A robot's wrist is a fork that swings on the end of the forearm. This shaft joins them. Depths are in mm from the outer face of the near ear.

- Near ear: 0 to 46, bored 55; its face has four M6 threads on an 84 circle.
- Forearm hub: 49 to 243. Two taper roller bearings with 45 bores fill 61 to 81 and 211 to 231, with a spacer between them.
- A 55 × 75 × 8 lip seal runs beside the near bearing, on the shaft.
- A sleeve, 45 inside, fills 231 to 281 and runs through the far ear, which spans 246 to 280.
- An M45 × 1.5 nut, 12 wide, follows the sleeve and clamps the row.
- Load: up to 14 kN on the far bearing in hard stops.
- The shaft stays still in the fork and goes in from the near side. 200 a year.

Everything slides on from one end, so the diameters step down: a 104 head, a 55 journal in the near ear, then 45 for bearings, spacer, sleeve and thread. The shoulder at 61 is what the nut draws the row against. A short cone there opens the seal's lip as the shaft goes in.

The far bearing's middle is 42 from the ear's. At most 14 × 0.042 = 0.59 kN m bends the 45 section, or 66 MPa. Tempered 42CrMo4 carries that with a wide margin and gives a sound thread and seal track.

The bearing seat is 0.01 under size, so the inner rings slide on by hand and the nut holds them. The head, 8 thick, takes four countersunk screws, which stop the shaft from turning. It is turned from bar, and its seats are ground.

The part in build123d (millimetres):

```python
"""Wrist shaft."""

import math
from collections import namedtuple
from build123d import *

LEAD_IN = 1  # at the mouth of every seat
Metric = namedtuple("Metric", "pitch core clear head sink key")
M = {3: Metric(0.5, 2.5, 3.4, 5.5, 6.7, 2.5), 4: Metric(0.7, 3.3, 4.5, 7, 9, 3), 6: Metric(1, 5, 6.6, 10, 13.5, 5), 8: Metric(1.25, 6.8, 9, 13, 18, 6),
     10: Metric(1.5, 8.5, 11, 16, 22.5, 8), 12: Metric(1.75, 10.2, 13.5, 18, 27, 10), 16: Metric(2, 14, 17.5, 24, 34, 14)}
Rollers = namedtuple("Rollers", "cone cup cone_r cup_r d count angle lean apex reach")  # from the bearing's data sheet
Taper = namedtuple("Taper", "bore outer width journal seal rib nut nut_width pitch rollers")
SMALL = Taper(45, 75, 20, 55, 8, 66, 60, 12, 1.5, Rollers(20, 15.5, 1, 1, 7, 22, 14.7, 13.2, -120, 133))  # 32009
LARGE = Taper(80, 140, 28.25, 100, 12, 126, 100, 18, 2, Rollers(26, 22, 2.5, 2, 14.1, 21, 15.996, 14.195, -202.961, 224.28))  # 30216
SMALL_SEAT = 32
SEAL_LEAD = {SMALL: (2, 5), LARGE: (2.5, 6)}  # depth and length of the cone that opens a seal's lip, DIN 3760
PIN_HEAD_D, PIN_HEAD = 104, 8
PIN_SCREWS, PIN_SCREW_CIRCLE = 4, 84
SLEEVE = 50
WRIST_HUB = 97
WRIST_NEAR = 146
Round = namedtuple("Round", "x z r")  # an outline runs round this circle
Hole = namedtuple("Hole", "place d depth thread thread_depth sink reamed pitch", defaults=(0, 0, 0, False, 0))  # drilled along -z of its place


def ring(circle, count, first=0, z=0):
    return [Rot(0, 0, first + 360 * k / count) * Pos(circle / 2, 0, z) for k in range(count)]


def outline(*points):
    """A face through corners (x, z) or (x, z, radius) and round the circles among them, counter-clockwise."""
    stations = [(Vector(p[0], p[1]), p.r if isinstance(p, Round) else 0) for p in points]
    runs = []
    for (a, ra), (b, rb) in zip(stations, stations[1:] + stations[:1]):
        out = (b - a).normalized().rotate(Axis.Z, -math.degrees(math.acos((ra - rb) / (b - a).length)))
        runs.append((a + out * ra, b + out * rb))
    with BuildSketch() as sketch:
        with BuildLine():
            for k, (start, end) in enumerate(runs):
                Line(start, end)
                if stations[(k + 1) % len(runs)][1]:
                    TangentArc(end, runs[(k + 1) % len(runs)][0], tangent=end - start)
        make_face()
        for p in points:
            if len(p) == 3 and not isinstance(p, Round):
                fillet(sketch.vertices().sort_by_distance((p[0], p[1], 0))[0], p[2])
    return sketch.face()


def turned(profile):
    """A solid of revolution about z from points (radius, z) or (radius, z, fillet)."""
    with BuildPart() as part:
        revolve(Plane.XZ * outline(*profile), Axis.Z)
    return part.part


def plain(places, d, depth, sink=0):
    return [Hole(p, d, depth, sink=sink) for p in places]


def drill(holes):
    """Cuts these holes in the part that is being built."""
    tools = []
    for h in holes:
        r, wide = h.d / 2, (h.thread or h.d) / 2
        mouth = [(h.sink / 2, 0), (wide, wide - h.sink / 2)] if h.sink else [(wide, 0)]
        step = [(wide, -h.thread_depth), (r, -h.thread_depth)] if 0 < h.thread_depth < h.depth else []
        tools.append(h.place * turned([(0, 0), (0, -h.depth), (r if step else wide, -h.depth), *step[::-1], *mouth[::-1]]))
    add(tools, mode=Mode.SUBTRACT)


FIT = 0.04  # off the shaft, in every slip fit
CONE_FIT = 0.01  # off the pins: the taper bearings' inner rings slide on, and the nut clamps them against spacer and shoulder
RELIEF, THREAD_OUT = 4, 1.5  # behind every thread, and through every slotted nut
PIN_JOURNAL = SMALL.journal - FIT
SMALL_BACK = SMALL_SEAT - SMALL.width
PIN_HEAD_HOLES = plain(ring(PIN_SCREW_CIRCLE, PIN_SCREWS, 45, PIN_HEAD), M[6].clear, PIN_HEAD, M[6].sink)
Pin = namedtuple("Pin", "shoulder nut")  # how far under the head its shoulder and its nut lie
WRIST_SHAFT = Pin(WRIST_NEAR - WRIST_HUB + SMALL_BACK, WRIST_NEAR + WRIST_HUB - SMALL_BACK + SLEEVE)


def shank(pin, size, journal_d):
    """From the threaded end up to the head: thread, relief, lead-in, bearing seat, the seal's cone, journal."""
    deep, long = SEAL_LEAD[size]
    end, seat, journal, root = -pin.nut - size.nut_width - THREAD_OUT, (size.bore - CONE_FIT) / 2, journal_d / 2, size.bore / 2 - size.pitch
    return [(0, end), (root, end), (size.bore / 2, end + size.pitch), (size.bore / 2, 1 - pin.nut), (root, 1 - pin.nut), (root, 1 + RELIEF - pin.nut),
            (seat - LEAD_IN, 1 + RELIEF - pin.nut), (seat, 1 + RELIEF + LEAD_IN - pin.nut), (seat, -pin.shoulder), (journal - deep, -pin.shoulder), (journal, long - pin.shoulder), (journal, 0)]


def pin_head():
    return [(PIN_HEAD_D / 2, 0), (PIN_HEAD_D / 2, PIN_HEAD - 1.5), (PIN_HEAD_D / 2 - 1.5, PIN_HEAD), (0, PIN_HEAD)]


def pin_profile(pin):
    return shank(pin, SMALL, PIN_JOURNAL) + pin_head()


profile = pin_profile(WRIST_SHAFT)
holes = PIN_HEAD_HOLES

with BuildPart() as part:
    revolve(Plane.XZ * outline(*profile), Axis.Z)
    if holes:
        drill(holes)

result = part.part
```
